- Two of these mesh and keep a gripper's jaws in step, turning equally in opposite directions. One part number must serve both shafts.
- Shafts: 14.97 mm, 28.5 apart, each with an 8 mm cross hole 11 from the gear's middle plane, on opposite sides of it. When the jaws are parallel, both holes lie along them, square to the line between the shafts.
- Limits: a floor and a roof, each 16.3 from the shaft axes at the teeth and 13 at the hubs; on the plain side another hub starts 6 from the middle plane; on the pin side a wall stands at 17.5.
- If one finger alone touches the work, the gears pass on 26.7 N m.
- The swing is 91°, greased, for 10 million cycles.
- The fitter must see which way round each gear goes.
- 600 a year.

Equal gears at 28.5 have a pitch diameter of 28.5: 19 teeth of module 1.5. The tips reach 15.75 and clear the floor and the roof by 0.55.

The odd count matters. A tooth lies in line with the pin hole on one side and a gap on the other. Turned half round on its shaft, the same part meshes with its twin. A small dimple in the plain face marks the tooth: one gear's dimple goes toward its jaw's tip, the other's away from it.

The teeth carry 26.7 / 0.01425 = 1,870 N on a width of 11. With a form factor of 0.31 that bends them at about 365 MPa, so I choose 16MnCr5, hobbed and case-hardened. The flanks aren't ground afterwards, and each gear is thinned by 0.03 so that the pair doesn't bind.

A hub 24 across and 11.5 long holds the cross pin clear of the teeth, and clears the floor and the roof by 1. The bore is ground after hardening.

CAD program (CadQuery, mm):

```python
"""Gear wheel."""

from math import acos, cos, pi, radians, sin, tan
import cadquery as cq

LEAD_IN = 0.3
DRILL_POINT = 140
MODULE = 1.5
GEAR_ANGLE, GEAR_BACKLASH = 20, 0.03
GEAR_TEETH, GEAR_W, GEAR_HUB_L, GEAR_PIN_Y = 19, 11, 11.5, 11
GEAR_TIP_D = MODULE * (GEAR_TEETH + 2)
MARK_D, MARK_DEPTH, MARK_R = 2, 0.5, 10.2  # timing mark under the tooth that lies in line with the pin
HUB_D, WHEEL_EDGE = 24, 0.5
SHAFT_BORE = 15  # H7
PIN_D = 8
PIN_LEAD = 0.5  # lead-in of the cross holes in shafts and hubs


def turned(points):
    """A solid of revolution from its half section in the XZ plane."""
    return cq.Workplane("XZ").polyline(points).close().revolve(360, (0, 0, 0), (0, 1, 0))


def through_hole(d, length, lead=LEAD_IN):
    """A through hole along z, centred, with a lead-in at each end."""
    r, h = d / 2, length / 2
    return turned([(0, h), (r + lead, h), (r, h - lead), (r, lead - h), (r + lead, -h), (0, -h)])


def tooth_gap(teeth, shift, pressure_angle, backlash):
    """The gap between two involute teeth, centred on +x."""
    angle, pitch_r = radians(pressure_angle), MODULE * teeth / 2
    base, root, tip = pitch_r * cos(angle), pitch_r + (shift - 1.25) * MODULE, pitch_r + (shift + 1.1) * MODULE
    thickness = MODULE * (pi / 2 + 2 * shift * tan(angle)) - backlash

    def flank(r):
        roll = acos(min(base / r, 1))
        half = pi / teeth - thickness / (2 * pitch_r) - (tan(angle) - angle) + (tan(roll) - roll)
        return r * cos(half), r * sin(half)

    points = [flank(base + (tip - base) * (k / 6) ** 2) for k in range(7)]
    opposite = [(x, -y) for x, y in reversed(points)]
    root_y = flank(root)[1]
    return (
        cq.Workplane("XY")
        .moveTo(*opposite[-1])
        .lineTo(root, -root_y)
        .lineTo(root, root_y)
        .lineTo(*points[0])
        .spline(points[1:], includeCurrent=True)
        .lineTo(points[-1][0] + MODULE, 0)
        .lineTo(*opposite[0])
        .spline(opposite[1:], includeCurrent=True)
        .close()
    )


gap = tooth_gap(GEAR_TEETH, 0, GEAR_ANGLE, GEAR_BACKLASH).extrude(GEAR_W / 2)
gaps = (
    cq.Workplane("XY")
    .polarArray(0, 180 / GEAR_TEETH, 360, GEAR_TEETH)
    .eachpoint(lambda loc: gap.val().moved(loc))
)
bore, pin_hole = through_hole(SHAFT_BORE, GEAR_W + GEAR_HUB_L, WHEEL_EDGE), through_hole(PIN_D, HUB_D, PIN_LEAD)
mark = turned([(0, 0), (MARK_D / 2, 0), (MARK_D / 2, MARK_DEPTH), (0, MARK_DEPTH + MARK_D / 2 / tan(radians(DRILL_POINT / 2)))])

hub = cq.Workplane("XY", origin=(0, 0, GEAR_W / 2)).circle(HUB_D / 2).extrude(GEAR_HUB_L)
gear = (
    cq.Workplane("XY")
    .circle(GEAR_TIP_D / 2)
    .extrude(GEAR_W / 2)
    .cut(gaps)
    .mirror("XY", union=True)
    .union(hub)
    .faces(">Z")
    .edges()
    .chamfer(WHEEL_EDGE)
    .cut(bore.translate((0, 0, GEAR_HUB_L / 2)))
    .cut(pin_hole.rotate((0, 0, 0), (0, 1, 0), 90).translate((0, 0, GEAR_PIN_Y)))
    .cut(mark.translate((MARK_R, 0, -GEAR_W / 2)))
)

result = gear
```
